This piece is the lower leg of a toy robot, between a knee that turns about a fore-and-aft axis and an ankle that turns about an upright M4 screw. Taking the front face of the front thigh stack as datum, it bears on that face and on the front face of a rear strip 18.5 mm behind it, each with an M4 screw on the knee axis; the ankle screw stands 8.9 mm behind the datum, and the foot's bracket bears on it 25 mm below the knee axis. It must go on from the front without being spread, carry 2.6 N and 52 N mm of fore-and-aft lean at the ankle, and offer spare 4.2 mm holes at 10 mm pitch; 60,000 a year.

Both seats face forward, so a U whose two legs each lie in front of their mate can simply be laid on. In 0.75 mm sheet that makes it 18.5 + 0.75 = 19.25 mm over the legs. The ankle hole then falls in the middle of the base.

The legs have holes 25, 15 and 5 mm above the base's underside. The top pair is the knee; the others are spares on the grid. Strip width is 9.5 mm, with round leg ends.

Lean bends the base at the ankle hole. Each side takes half, 26 N mm, where the section (5.3 × 0.75² / 6 = 0.50 mm³) takes a set at 105 N mm in mild steel.

DC01 bends cleanly at an inside radius of one thickness. The piece is pierced, notched, bent and parted in a progressive die, then tumbled and nickel plated.

The part in build123d (millimetres):

```python
"""Shin. Origin on the ankle screw's axis at the base's underside, x to the rear, z up; the brief's datum is the plane x = -8.875."""

from math import radians
from build123d import *

PITCH = 10
HOLE = 4.2
T = 0.75  # every sheet piece, gauge
STRIP_W = 9.5
BEND_R = T
WIDE_W = 20
SHIN_W, SHIN = WIDE_W - T, 25  # it spans both thigh strips without packing


def k_factor(radius):
    return 0.38 if radius <= T else 0.43 if radius <= 3 * T else 0.5


def allowance(angle, radius):
    """The length of flat strip that goes into a bend."""
    return radians(angle) * (radius + k_factor(radius) * T)


def along(s, bends):
    """The place on a bent strip's underside, s along its blank. Negative s: the mirrored half."""
    if s < 0:
        return Rot(0, 0, 180) * along(-s, bends) * Rot(0, 0, 180)
    place, done = Location(), 0
    for start, angle, radius in bends:
        if s > start:
            used = min(s - start, allowance(angle, radius))
            turn = angle * used / allowance(angle, radius)
            place *= Pos(start - done, 0, radius + T) * Rot(0, -turn, 0) * Pos(0, 0, -radius - T)
            done = start + used
    return place * Pos(s - done, 0, 0)


def side_view(first, last, bends):
    """The section of a bent sheet between two places along its blank."""
    zones = [(start, start + allowance(angle, radius)) for start, angle, radius in bends]
    zones += [(-b, -a) for a, b in zones if first < 0]
    marks = sorted({first, last, *(s for zone in zones for s in zone)})

    def point(s, height):
        p = (along(s, bends) * Pos(0, 0, height)).position
        return p.X, p.Z

    with BuildSketch() as section:
        with BuildLine():
            for height in (0, T):
                for a, b in zip(marks, marks[1:]):
                    if (a, b) in zones:
                        ThreePointArc(point(a, height), point((a + b) / 2, height), point(b, height))
                    else:
                        Line(point(a, height), point(b, height))
            for s in (first, last):
                Line(point(s, 0), point(s, T))
        make_face()
    return section.sketch


def bent_strip(holes, bends, width=STRIP_W):
    """A strip along x with round ends about its first and last hole, bent toward +z."""
    section = Plane.XZ * side_view(holes[0], holes[-1], bends)
    with BuildPart() as strip:
        extrude(section, amount=width / 2, both=True)
        for s, way in ((holes[0], -1), (holes[-1], 1)):
            with BuildSketch(Plane(along(s, bends))):
                Circle(width / 2)
                with Locations((way * width / 2, 0)):
                    Rectangle(width, width, mode=Mode.INTERSECT)
            extrude(amount=T)
        with Locations(*[along(s, bends) for s in holes]):
            Cylinder(HOLE / 2, 4 * T, mode=Mode.SUBTRACT)
    return strip.part


def row(count, pitch=PITCH, first=0):
    return [first + k * pitch for k in range(count)]


def u_form(width, reach, base_holes=(0,), leg_holes=1):
    """Holes and bend of a U-bracket: its base lies on z = 0, its legs stand at both ends of x."""
    bend = (width / 2 - BEND_R - T, 90, BEND_R)
    last = bend[0] + allowance(90, BEND_R) + reach - BEND_R - T
    leg = row(leg_holes, -PITCH, last)
    return sorted([*base_holes, *leg, *(-s for s in leg)]), [bend]


SHIN_FORM = u_form(SHIN_W, SHIN, leg_holes=3)

result = bent_strip(*SHIN_FORM)
```
